- Carries and turns one of two coaxial scrubbing brushes under a pool robot.
- Positions are measured along the shaft from the robot's middle plane, where the opposite shaft begins.
- Inner support: a plastic fork from 2.4 to 4.6 mm, with a slot 6.3 mm wide that is open downward.
- Brush: from 7 to 137.7 mm, with a hexagon bore of 7.8 mm across flats, stretched on.
- Pinion: a blind hexagon bore ending at 163 mm. Its last 8 mm measure 7.92 mm across flats, for a press fit. The pinion runs in the outer bearing and lets the shaft float 0.2 mm inward and 0.8 mm outward.
- Torque 0.3 N·m, about 140 rpm, both directions.
- Immersed in chlorinated water with sand.
- 40,000 a year.

Both driven parts have hexagon bores, so the shaft is drawn 8 mm hexagon bar, used at its stock size. Only the ends need turning. Stainless 316 stands chlorinated water. At 0.3 N·m the brush pushes with about 11 N at its 27.7 mm radius, and the bar bends only some 0.01 mm.

The inner end is turned to a 6 mm spigot, 5.5 mm long, which runs in the fork with 0.3 mm of play. It starts 0.5 mm from the middle plane, so the two shafts stay apart even when both float inward, and it still covers the whole fork when the shaft floats outward. The shoulder lies at 6 mm, 1.4 mm from the fork; the pinion therefore stops the shaft before the shoulder can rub.

The outer end reaches the bottom of the pinion's bore at 163 mm. Both ends have 0.5 mm chamfers to find their seats.

Drawn hexagon bar commonly comes to h11, which is 7.91 to 8 mm across flats. In the pinion's 7.92 mm bore the press of plain flats then ranges from 0.08 mm down to none, and a loose shaft can creep inward until it meets the opposite one. Closer bar alone is no cure: h9, 7.964 to 8 mm, leaves 0.04 mm of press, and the moulded bore can scatter by as much. So a chisel mark is struck across each of two opposite flats, 4 mm from the outer end, with its edges raised 0.1 mm. Even the thinnest bar then measures 8.11 mm there, and still bites by 0.15 mm in a bore that is 0.04 mm too wide.

CAD program (FreeCAD, mm):

```python
"""Brush shaft."""

import math
import FreeCAD as App
import Part
from FreeCAD import Vector

CHAMFER = 0.5
HEX = 8
MIDDLE_SHAFT_Y = (0.5, 6, 163)
MIDDLE_TIP_D = 6
MARK_IN, MARK_RISE = 4, 0.1  # chisel marks: distance from the outer end, height of their raised edges


def polar(r, angle):
    return r * math.cos(math.radians(angle)), r * math.sin(math.radians(angle))


def hexagon(across_flats):
    return [polar(across_flats / math.sqrt(3), 60 * k) for k in range(6)]


def prism(points, direction):
    """A closed outline through the points, extruded."""
    return Part.Face(Part.makePolygon(points + points[:1])).extrude(direction)


def hex_bar(start, end):
    """A length of hexagon bar with both ends chamfered."""
    r = HEX / 2 - CHAMFER
    bar = prism([Vector(x, y, start) for x, y in hexagon(HEX)], Vector(0, 0, end - start))
    envelope = Part.makeCylinder(r + 2, end - start - 4, Vector(0, 0, start + 2)).multiFuse([
        Part.makeCone(r, r + 2, 2, Vector(0, 0, start)),
        Part.makeCone(r + 2, r, 2, Vector(0, 0, end - 2)),
    ])
    return bar.common(envelope)


tip, shoulder, end = MIDDLE_SHAFT_Y
r = MIDDLE_TIP_D / 2
piece = hex_bar(shoulder, end).multiFuse([
    Part.makeCone(r - CHAMFER, r, CHAMFER, Vector(0, 0, tip)),
    Part.makeCylinder(r, shoulder - tip - CHAMFER, Vector(0, 0, tip + CHAMFER)),
])

flat, crest, mark = HEX / 2, HEX / 2 + MARK_RISE, end - MARK_IN
edges = [(flat - 0.05, -1.2), (crest, -0.45), (crest, 0.45), (flat - 0.05, 1.2)]
groove = [(flat - 0.25, 0), (crest + 0.05, -0.4), (crest + 0.05, 0.4)]
for way in (1, -1):  # chisel marks on two opposite flats, whose raised edges bite into the pinion's bore
    piece = piece.fuse(prism([Vector(-flat / 2, way * u, mark + v) for u, v in edges], Vector(flat, 0, 0)))
    piece = piece.cut(prism([Vector(-flat, way * u, mark + v) for u, v in groove], Vector(2 * flat, 0, 0)))

result = piece.removeSplitter()
Part.show(result)
```
